- Guides a sliding pin that holds a net's link, inside a tube of 60 mm bore.
- Datum: tube axis, z up; x = 0 at the link, positive outward.
- Pin: 4 mm, axis at z −22, tip at x 10 when shut, pointed over its last 3 mm. It withdraws 15.4 mm inward. When shut, its 8 mm head is stopped by the block at x −62.6.
- Spring round the pin: 7 mm across, x −57.6 to −17.6, up to 11.5 N; its inner end needs a seat.
- Link: tongue 6 mm thick, round head 12 mm, 8 mm neck. It is pushed up from below unseen, swings ±45°, and must fall free when cocked 14° along the tube.
- Link load: 132 N down.
- Rail above: underside at z −0.4, screws at x −39 and 8.
- Guide under the tube: 4 mm pegs at x ±11; screws at x ±8, 55° either side of the bottom.
- 60 a year.

The body is a segment of 29.9 mm radius that lies on the tube's floor, so the link's 132 N goes into the tube by contact and the screws only locate. PA12 powder printing forms the curved seat, vee and angled pilots together. The pin's bores are then drilled to 4.3 mm in one jig.

The link's slot is 8.4 mm wide, which leaves 2.4 mm of play for blind entry. A vee with a rounded seat centres the head on the pin's axis, and wider flanks below allow the swing. From 3 mm under the pin's axis the cheeks flare by 15°, just more than the link's 14° lean.

The outer cheek holds 2.8 mm of full-diameter pin. A link that hangs against this cheek is 1.2 mm off centre and puts up to 132 x 5.4 / 8.4 = 85 N there. That gives 85 / (4 x 2.8) = 7.6 MPa, far below the 45 MPa or so that printed PA12 stands.

An 11 x 11 mm bridge runs back to a 5 mm lug that seats the spring, and takes both rail screws.

CAD program (build123d, mm):

```python
"""Pin block."""

import math
from build123d import *

PILOT_D = 2.3  # for 2.9 thread-forming screws
PEG_HOLE = 4.3
UPPER_D = 63
TUBE_WALL = 1.5
PIN_Z = -22
PIN_D = 4
PIN_PLAY = 0.3
SWING = 45
TONGUE_T = 6
TONGUE_NECK = 8
TONGUE_PLAY = 2.4
SEAT_R, SEAT_FLANK, FLARE, FLARE_FROM = 6.3, 30, 15, 3  # a vee centres the tongue's head on the pin; under the pin the slot flares, so a cocked link falls free
GUIDE_SCREW_X = 8
GUIDE_SCREW_ANGLE = 55
GUIDE_PEG_X = 11
GUIDE_PEG_H = 4.5
CHEEK_IN, CHEEK_OUT, BRIDGE, BLOCK_LEAD_IN, FUNNEL_D = (TONGUE_T + TONGUE_PLAY) / 2, 15, 11, 1.5, 4.5
SPRING_FITTED = 40
CLIP_X = -17
CLIP_T = 0.6
LUG_T = 5
LUG_X = CLIP_X - CLIP_T - SPRING_FITTED - LUG_T
BLOCK_SCREWS_X = (-39, 8)
RAIL_Z = -0.4
BLOCK_R = UPPER_D / 2 - TUBE_WALL - 0.1
BASE = (Align.CENTER, Align.CENTER, Align.MIN)
TOP = (Align.CENTER, Align.CENTER, Align.MAX)
GUIDE_SCREWS = [Pos(s * GUIDE_SCREW_X, 0, 0) * Rot(180 + s * GUIDE_SCREW_ANGLE, 0, 0) for s in (1, -1)]  # z points out from the tube's axis


def funnelled_pilot(depth):
    """The hole for a tapping screw that finds it unseen through the tube's wall; z points out of the block."""
    with BuildPart(mode=Mode.PRIVATE) as pilot:
        with BuildSketch(Plane.XZ):
            Polygon((0, -depth), (PILOT_D / 2, -depth), (PILOT_D / 2, (PILOT_D - FUNNEL_D) / 2), (FUNNEL_D / 2 + 1, 1), (0, 1), align=None)
        revolve(axis=Axis.Z)
    return pilot.part


def link_way(play=0):
    """The room for a link's tongue: a vee with a round seat, opening to the ends of the swing, between cheeks that flare under the pin."""
    low = 25
    with BuildPart(mode=Mode.PRIVATE) as room:
        with BuildSketch(Plane.YZ) as vee:
            for flank, r in ((SEAT_FLANK, SEAT_R), (SWING, TONGUE_NECK / 2 + play)):
                apex = r / math.sin(math.radians(flank))
                Polygon((0, PIN_Z + apex), *[(s * (apex + low) * math.tan(math.radians(flank)), PIN_Z - low) for s in (-1, 1)], align=None)
            fillet(vee.vertices().sort_by(Axis.Y)[-1], SEAT_R)
        extrude(amount=CHEEK_OUT, both=True)
        with BuildSketch(Plane.XZ):
            half = [(CHEEK_IN + (low - FLARE_FROM) * math.tan(math.radians(FLARE)), PIN_Z - low), (CHEEK_IN, PIN_Z - FLARE_FROM), (CHEEK_IN, 0)]
            Polygon(*half, *[(-x, z) for x, z in half[::-1]], align=None)
        extrude(amount=2 * low, both=True, mode=Mode.INTERSECT)
    return room.part


room, pilot = link_way(0.3), funnelled_pilot(7.5)
with BuildPart() as block:
    Cylinder(BLOCK_R, 2 * CHEEK_OUT, rotation=(0, 90, 0))  # a segment that lies on the tube's floor
    chamfer(block.edges().filter_by(GeomType.CIRCLE), BLOCK_LEAD_IN)
    split(bisect_by=Plane.XY.offset(RAIL_Z - BRIDGE), keep=Keep.BOTTOM)
    with Locations(((LUG_X + CHEEK_OUT) / 2, 0, RAIL_Z)):  # bridge
        Box(CHEEK_OUT - LUG_X, BRIDGE, BRIDGE, align=TOP)
    with BuildSketch(Plane.YZ.offset(LUG_X)):  # lug behind the spring
        with Locations((0, PIN_Z + 8)):
            SlotCenterToCenter(16, BRIDGE, rotation=90)
    extrude(amount=LUG_T)
    add(room, mode=Mode.SUBTRACT)
    with Locations(Location((0, 0, PIN_Z), (0, 90, 0))):
        Cylinder((PIN_D + PIN_PLAY) / 2, 2 * (CHEEK_OUT - LUG_X), mode=Mode.SUBTRACT)
    with Locations(*[(x, 0, RAIL_Z) for x in BLOCK_SCREWS_X]):
        Cylinder(PILOT_D / 2, 9.5, align=TOP, mode=Mode.SUBTRACT)
    with Locations(*[(s * GUIDE_PEG_X, 0, -UPPER_D / 2) for s in (1, -1)]):
        Cylinder(PEG_HOLE / 2, GUIDE_PEG_H + 0.5, align=BASE, mode=Mode.SUBTRACT)
    with Locations(*[spot * Pos(0, 0, BLOCK_R) for spot in GUIDE_SCREWS]):
        add(pilot, mode=Mode.SUBTRACT)

result = block.part
```
